This is the frame of a 325 mm wide circuit-board placing module. Heights are above the floor, depths behind the door's face. It stands on a deck at 450 with a groove 40 wide and 5 deep in the middle, to depth 370, and an M12 thread at 1,465. At 1,220 it carries the roof beam, at depth 46, 141.5 each side, and at 1,505, 36 right. The gantry under the beam pushes fore and aft with 416 N at height 1,250; parts must land within ±0.05 mm. At 740 lie a feeder pallet, 261 wide, at depth 10 to 470, and a board conveyor, 533 to 1,263. A tape cutter under the pallet reaches down to 720; scrap falls through at 402 to 448. Boards cross sideways at 900. Servo electronics, 220 wide, are reached from behind, at 1,450 to 1,540. Indoors, lifted by crane; 600 a year.

The frame has to hold the gantry still and leave the boards' way open. I cast it in GJL-300 grey iron, which is stiff and damps shaking; at 600 a year, sand patterns and cores pay. It is a hollow box with 12 mm walls and a 20 mm table, two front posts 24 wide and a rear column 120 deep. Between depth 222 and 1,408 nothing rises above the table. The column's two 24 mm sides alone have 2 x 24 x 120³ / 12 = 6.9 million mm⁴ and bend 416 x 510³ / (3 x 120,000 x 6.9 million) = 0.02 mm. At the cutter the table is 32 thick, so at least 12 stay below the pockets. A tongue under the sole butts on the end of the deck's groove, which sets the depth. Three windows in each side take slings. The main seats are cast with 5 mm to mill.

CAD program (FreeCAD, mm):

```python
"""Narrow bed."""

import math

import FreeCAD as App
import Part
from FreeCAD import Vector

UP, DOWN, FRONT, BACK, LEFT, RIGHT = Vector(0, 0, 1), Vector(0, 0, -1), Vector(0, -1, 0), Vector(0, 1, 0), Vector(-1, 0, 0), Vector(1, 0, 0)
SIDES = (-1, 1)


class Bolting:
    """Like screws that point one way: thread, length, the thickness that they clamp, and the seats of their heads."""

    def __init__(self, d, length, grip, way, seats):
        self.d = d
        self.length = length
        self.grip = grip
        self.way = way
        self.seats = [Vector(s) for s in seats]

    def at(self, place):
        return Bolting(self.d, self.length, self.grip, place.Rotation.multVec(self.way), [place.multVec(s) for s in self.seats])


NARROW = 325
MODULE_GAP, FRAME_INSET, DEPTH = 5, 4.5, 1550
BOSS_GAP = 2  # between the side bosses of neighbouring beds
SHEET = 2
PANEL = 1.5
CLEARANCE = {3: 3.4, 4: 4.5, 5: 5.5, 6: 6.6, 8: 9, 12: 13.5}
BASE_TOP = 450
WASTE_Y = (402, 448)  # the spent tape falls through here
CAST_WALL, TABLE_Z, POST_T, POST_Y, COLUMN_Y = 12, 740, 24, (26, 65), 1430
DRAFT = 1
CAST_FILLET = 5
IRON_STOCK = 5
TABLE_T = 20
BEAM_Z = (1220, 1330)
END_BOSSES = [(52, 1205), (52, 965), (285, 638), (1490, 600)]
STATION_Y = 501  # the head waits over the parts camera, between nozzle station and reject box
LOOP_X = (-70, -34)
LANE_Y = 575
BOARD_T = 1.6
FOOT_T = 10
END_PLATE_Y = 646
LIFT_Y = 300
STATION_X = (44, 134)
SHEAR_Z = 728
HOOD_T = 4
DOOR_Z = (925, 1172)
DOOR_PIVOT = (16, 1158)


def skin_half(size):
    return (size - MODULE_GAP) / 2


def frame_half(size):
    return skin_half(size) - FRAME_INSET


def boss_half(size):
    return (size - BOSS_GAP) / 2


def both(half, middle=0):
    return middle - half, middle + half


def outline(axis, level, corners, grow=0):
    """A closed wire through (u, v) or (u, v, corner radius), counterclockwise, at a level of an axis, offset outward by grow.

    Its (u, v) are (y, z) for X, (x, z) for Y and (x, y) for Z.
    """
    spot = {"X": lambda p: Vector(level, p.x, p.y),
            "Y": lambda p: Vector(p.x, level, p.y),
            "Z": lambda p: Vector(p.x, p.y, level)}[axis]
    points = [Vector(c[0], c[1], 0) for c in corners]
    arcs = []
    for i, c in enumerate(corners):
        before = (points[i - 1] - points[i]).normalize()
        after = (points[(i + 1) % len(points)] - points[i]).normalize()
        inward = (before + after).normalize()
        half = before.getAngle(after) / 2
        turn = math.copysign(1, after.cross(before).z)  # -1 at a concave corner
        radius = c[2] + turn * grow if len(c) > 2 else 0
        corner = points[i] - inward * (turn * grow / math.sin(half))
        reach = radius / math.tan(half)
        arcs.append((spot(corner + before * reach),
                     spot(corner + inward * (radius / math.sin(half) - radius)),
                     spot(corner + after * reach)))
    edges = []
    for i, (start, middle, end) in enumerate(arcs):
        edges.append(Part.LineSegment(arcs[i - 1][2], start).toShape())
        if start.distanceToPoint(end) > 1e-6:
            edges.append(Part.Arc(start, middle, end).toShape())
    return Part.Wire(edges)


def rect(us, vs, radius=0):
    return [(us[0], vs[0], radius), (us[1], vs[0], radius), (us[1], vs[1], radius), (us[0], vs[1], radius)]


def prism(axis, span, corners):
    """Extrudes an outline over a span of an axis."""
    way = {"X": RIGHT, "Y": BACK, "Z": UP}[axis]
    return Part.Face(outline(axis, span[0], corners)).extrude(way * (span[1] - span[0]))


def drafted(axis, start, end, corners, draft=DRAFT):
    """As prism, but narrowing from start to end by the draft."""
    grow = -abs(end - start) * math.tan(math.radians(draft))
    return Part.makeLoft([outline(axis, start, corners), outline(axis, end, corners, grow)], True, True)


def stud(start, way, d, length, draft):
    """A round boss that narrows by the draft."""
    return Part.makeCone(d / 2, d / 2 - length * math.tan(math.radians(draft)), length, Vector(start), way)


def block(xs, ys, zs):
    return Part.makeBox(xs[1] - xs[0], ys[1] - ys[0], zs[1] - zs[0], Vector(xs[0], ys[0], zs[0]))


def drill(starts, way, d, depth):
    return [Part.makeCylinder(d / 2, depth, Vector(start), way) for start in starts]


def clear(bolting):
    """Clearance holes."""
    return drill(bolting.seats, bolting.way, CLEARANCE[bolting.d], bolting.grip)


def thread_depth(bolting):
    return bolting.length - bolting.grip + bolting.d / 2


def tap(bolting):
    return drill([s + bolting.way * bolting.grip for s in bolting.seats], bolting.way, bolting.d, thread_depth(bolting))


BED_BOLTS = Bolting(12, 30, CAST_WALL, DOWN, [(0, 1465, BASE_TOP + CAST_WALL)])
REAR_BOLT_Z = 1000
BOARD_SEAT_Y = COLUMN_Y + CAST_WALL + 8
BOARD_MID_Z = 1105
AMPLIFIER_BOLTS = Bolting(5, 12, 3, FRONT, [(0, BOARD_SEAT_Y + 3, 958)])
BOARD_AT = App.Placement(Vector(0, BOARD_SEAT_Y, BOARD_MID_Z), App.Rotation(Vector(1, 0, 0), -90))
BOARD_BOLTS = Bolting(3, 10, BOARD_T, DOWN, [(side * 74, side * 44, BOARD_T) for side in SIDES])
PALLET_BOLTS = Bolting(8, 30, 17, DOWN, [(-88, 60, TABLE_Z + 17), (88, 310, TABLE_Z + 17)])
CAMERA_BOLTS = Bolting(6, 16, 8, DOWN, [(33, STATION_Y, TABLE_Z + 8)])
STATION_BOLTS = Bolting(6, 16, 8, DOWN, [(sum(STATION_X) / 2, STATION_Y - 8, TABLE_Z + 8)])
LANE_AT = App.Placement(Vector(0, LANE_Y, TABLE_Z), App.Rotation())
RAIL_BOLTS = Bolting(6, 20, FOOT_T, DOWN, [(side * 60, -28, FOOT_T) for side in SIDES])
END_PLATE_BOLTS = Bolting(6, 20, FOOT_T, DOWN, [(side * 60, END_PLATE_Y + 28, FOOT_T) for side in SIDES])
LIFT_BOLTS = Bolting(6, 20, FOOT_T, DOWN, [(0, LIFT_Y + side * 55, FOOT_T) for side in SIDES])
BOARD_POSTS = [(x, y) for x in (-74, 0, 74) for y in (-44, 44)]
SWITCH_REACH = 34
SWITCH_AT = {"door": (SHEET + SWITCH_REACH, 960), "cover": (HOOD_T + SWITCH_REACH, 1195)}  # on the right post, behind each guard's free edge
CABLE_WAY_Z, RISER_Y, PALLET_PLUG = 1000, (1490, 1538), (-42, 500)
TABLE_CABLE_WAYS, CABLE_HOLE = [(0, 180), (0, STATION_Y), PALLET_PLUG], 20
CABLE_WAY_D = 50
SIDE_TAPPED = 14
TRACK_W, TRACK_H, TONGUE_Y = 40, 4, (20, 370)  # the tongue under the bed slides along the deck's groove and butts on its end
KEY_W, KEY_H, RAIL_KEY_Y, STATION_KEY_Y = 8, 3, -6, STATION_Y + 12  # ribs that locate the fixed rail and the nozzle station in grooves of the table
CAMERA_DOWELS, DOWEL = [(-15, STATION_Y - 15, TABLE_Z), (25, STATION_Y + 15, TABLE_Z)], (4, 5)


def beam_bolts(size):
    x = frame_half(size) - 14
    return Bolting(8, 30, 16, DOWN, [(*at, BEAM_Z[0] + 16) for at in ((-x, 46), (x, 46), (36, 1505))])


def rear_bolts(size):
    return Bolting(5, 12, PANEL, FRONT, [(x, DEPTH + PANEL, REAR_BOLT_Z) for x in both(frame_half(size) - POST_T / 2)])


def bed_form(size):
    """The bed's outside as cast, parted at x = 0, with stock on sole, table, tops and back."""
    half, s, lug_z = frame_half(size), IRON_STOCK, DOOR_PIVOT[1] + 10
    table, top = TABLE_Z + s, BEAM_Z[0] + s
    profile = [(0, BASE_TOP - s, 6), (DEPTH + s, BASE_TOP - s, 4), (DEPTH + s, top, 4), (COLUMN_Y, top, 4), (COLUMN_Y, table, 14), (220, table, 14), (220, 850, 20),
               (POST_Y[1], 920, 20), (POST_Y[1], top, 4), (POST_Y[0], top, 4), (POST_Y[0], lug_z, 7), (6, lug_z, 10), (6, 1010, 20), (0, 990, 20)]
    left, right = [drafted("X", side * half, 0, profile, draft=-DRAFT) for side in SIDES]
    form = left.fuse(right)
    for side in SIDES:
        for at in END_BOSSES:
            form = form.fuse(stud((side * half, *at), RIGHT * side, 24, size / 2 + s - half, draft=3))
    return form.removeSplitter()


def core(span, corners):
    """A prism along y with its front edges rounded."""
    solid = prism("Y", span, corners)
    return solid.makeFillet(CAST_FILLET, [e for e in solid.Edges if abs(e.CenterOfMass.y - span[0]) < 0.01])


def bed_rooms(size, reach=12):
    """What cores keep open: the box with its windows, the electronics bay, and the room between the posts."""
    half, floor, roof = frame_half(size), BASE_TOP + CAST_WALL, TABLE_Z - TABLE_T
    span, below, above = half - POST_T, BASE_TOP - reach, TABLE_Z + reach
    bay_y = COLUMN_Y + CAST_WALL

    box = core((CAST_WALL, DEPTH + reach), rect(both(half - CAST_WALL), (floor, roof), 8))
    box = box.cut(prism("X", both(half), [(200, roof), (220, roof - 12), (470, roof - 12), (490, roof)]))

    bay = core((bay_y, DEPTH + reach), rect(both(span), (TABLE_Z, BEAM_Z[0] - 25), 8))
    for x, y in BOARD_POSTS:
        bay = bay.cut(stud((x, bay_y, BOARD_MID_Z - y), BACK, 12, BOARD_SEAT_Y + 4 - bay_y, draft=8))
    for z in (775, 958):
        bay = bay.cut(drafted("Y", bay_y, BOARD_SEAT_Y + 4, rect(both(100), both(10, z), 5), draft=8))

    rooms = [box, bay]
    for side in SIDES:
        rooms += [drafted("X", side * span, side * (half + reach), rect((y, y + 280), (510, 680), 40), draft=3) for y in (380, 750, 1120)]
    rooms.append(prism("Z", (below, floor), rect(both(span - 4), WASTE_Y, 10)))
    rooms += [prism("Z", (below, floor), rect(both(span - 30), (y, y + 380), 40)) for y in (540, 1000)]
    rooms.append(prism("Z", (roof - 20, above), rect(both(span - 4), WASTE_Y, 10)))
    rooms += [prism("Z", (roof - 20, above), rect(both(span - 40), ys, 30)) for ys in ((610, 780), (970, 1190), (1310, 1400))]
    rooms.append(prism("Z", (roof, TABLE_Z), [(-100, DEPTH + reach), (-100, DEPTH - 28, 8), (-40, DEPTH - 28, 8), (-40, DEPTH + reach)]))
    rooms.append(prism("Z", (BEAM_Z[0] - 25, BEAM_Z[0] + reach), rect(LOOP_X, RISER_Y, 6)))
    rooms.append(prism("Y", (-reach, 240 + reach), [(-span, BEAM_Z[0] + reach), (-span, TABLE_Z + IRON_STOCK, 5), (span, TABLE_Z + IRON_STOCK, 5), (span, BEAM_Z[0] + reach)]))
    return rooms


def bed_seats(size):
    """The milled faces: the box that is cleared in front of each."""
    half, out = frame_half(size), 25
    xs, ys, zs = both(half + out), (-out, DEPTH + out), (BASE_TOP - out, BEAM_Z[0] + out)
    return [(xs, (222, COLUMN_Y - 22), (TABLE_Z, TABLE_Z + out)), (xs, ys, (BEAM_Z[0], zs[1])), (xs, (DEPTH, ys[1]), zs),
            (xs, ys, (zs[0], BASE_TOP - TRACK_H)), (xs, (-out, SHEET), (DOOR_Z[0] - 5, 1020)),
            ((xs[0], -boss_half(size)), ys, zs), ((boss_half(size), xs[1]), ys, zs)]


def bed_pockets(size):
    """Outline and floor of the seats for pallet, moving blade, fixed blade and cutter cylinder, of the clamp cylinder's window, and of the grooves for fixed rail and nozzle station."""
    half = blade_half(size) + 0.1
    grooves = [(both(size / 2 + KEY_W), LANE_Y + RAIL_KEY_Y), ((STATION_X[0] - 3.1, STATION_X[1] + 3.1), STATION_KEY_Y)]
    slide_way = [*blade_back(half, BLADE_LEG_W + 2, 9, 8), *[(x, FIXED_BLADE_Y[1] + 9, 8) for x in (half, -half)]]
    return [(rect(both(frame_half(size) - POST_T - 0.2), (-60, 280), 32), TABLE_Z), (slide_way, SHEAR_Z),
            (rect(both(half), FIXED_BLADE_Y, 5), FIXED_BLADE_Z[0]), (rect(both(CUTTER_HALF + 0.1), (CUTTER_CASE_Y[0], MOVING_BLADE_Y[0]), 5), CUTTER_CASE_Z[0]),
            (clamp_cylinder_section(LANE_Y, 0.5), TABLE_Z - TABLE_T - 5), *[(rect(xs, both(KEY_W / 2 + 0.05, y), 3), TABLE_Z - KEY_H - 0.5) for xs, y in grooves]]


def tongue():
    return rect(both(TRACK_W / 2 - 0.1), TONGUE_Y, 12)


def door_relief(size, side):
    """Clears the door's fold at a post's corner."""
    half = frame_half(size)
    return [(side * (half - 12), -2), (side * (half + 2), -2), (side * (half + 2), 12)]


def bay_seat():
    return rect(both(115), (752, 1175), 20)


def bed_bolts(size):
    return [beam_bolts(size), AMPLIFIER_BOLTS, BOARD_BOLTS.at(BOARD_AT), PALLET_BOLTS, CAMERA_BOLTS, STATION_BOLTS, CUTTER_BOLTS, blade_bolts(size),
            rear_bolts(size), *[bolts.at(LANE_AT) for bolts in (RAIL_BOLTS, END_PLATE_BOLTS, LIFT_BOLTS)]]


def clamp_cylinder_section(y=0, play=0):
    return rect(both(21 + play), both(46 + play, y + LIFT_Y), 6)


MOVING_BLADE_Y = (348, 420)
BLADE_LEG_Y, BLADE_LEG_W = 250, 24
FIXED_BLADE_Y = (WASTE_Y[1] - 8, 470)
FIXED_BLADE_T = 7.9
SHEAR_GAP = 0.04
FIXED_BLADE_Z = (SHEAR_Z - SHEAR_GAP - FIXED_BLADE_T, SHEAR_Z - SHEAR_GAP)
CUTTER_HALF = 26
CUTTER_CASE_Y = (222, 334)
CUTTER_CASE_Z = (SHEAR_Z - 6, SHEAR_Z + 18)
CUTTER_BOLTS = Bolting(6, 16, 8, DOWN, [(0, CUTTER_CASE_Y[0] + 10, CUTTER_CASE_Z[0] + 8)])


def blade_half(size):
    return frame_half(size) - POST_T + 6


def blade_bolts(size):
    return Bolting(4, 12, 3.5, DOWN, [(x, FIXED_BLADE_Y[1] - 10, FIXED_BLADE_Z[0] + 3.5) for x in both(round(0.6 * blade_half(size)))])


def blade_back(half, leg_w, grow, radius):
    """From left to right: a leg at each end keeps the blade from cocking."""
    toe, heel = BLADE_LEG_Y - grow, MOVING_BLADE_Y[0] - grow
    leg = [(half, toe), (half - leg_w, toe), (half - leg_w, heel)]
    return [(side * x, y, radius) for side in SIDES for x, y in leg[::-side]]


size = NARROW

tools = bed_rooms(size)
tools += [block(*box) for box in bed_seats(size)]
tools += [prism("Z", (floor, TABLE_Z + 25), pocket) for pocket, floor in bed_pockets(size)]
track = (BASE_TOP - TRACK_H, BASE_TOP)
tools.append(block(both(size), (-50, DEPTH + 50), track).cut(prism("Z", track, tongue())))
tools.append(prism("Y", (BOARD_SEAT_Y, DEPTH), bay_seat()))
tools += drill([(*at, TABLE_Z) for at in TABLE_CABLE_WAYS], DOWN, CABLE_HOLE, 35)
tools += drill([(0, COLUMN_Y + CAST_WALL, CABLE_WAY_Z)], FRONT, CABLE_WAY_D, 2 * CAST_WALL)
for side in SIDES:
    tools.append(prism("Z", (DOOR_Z[0] - 5, BEAM_Z[0]), door_relief(size, side)))
    tools += drill([(side * frame_half(size), *DOOR_PIVOT), *[(side * boss_half(size), *at) for at in END_BOSSES]], LEFT * side, 5, SIDE_TAPPED)
tools += drill([(frame_half(size), *at) for at in SWITCH_AT.values()], LEFT, 6, POST_T)
tools += drill(CAMERA_DOWELS, DOWN, DOWEL[0], 2 * DOWEL[1])
tools += clear(BED_BOLTS)
for bolts in bed_bolts(size):
    tools += tap(bolts)

bed = bed_form(size)
for tool in tools:
    bed = bed.cut(tool)

result = bed.removeSplitter()
Part.show(result)
```
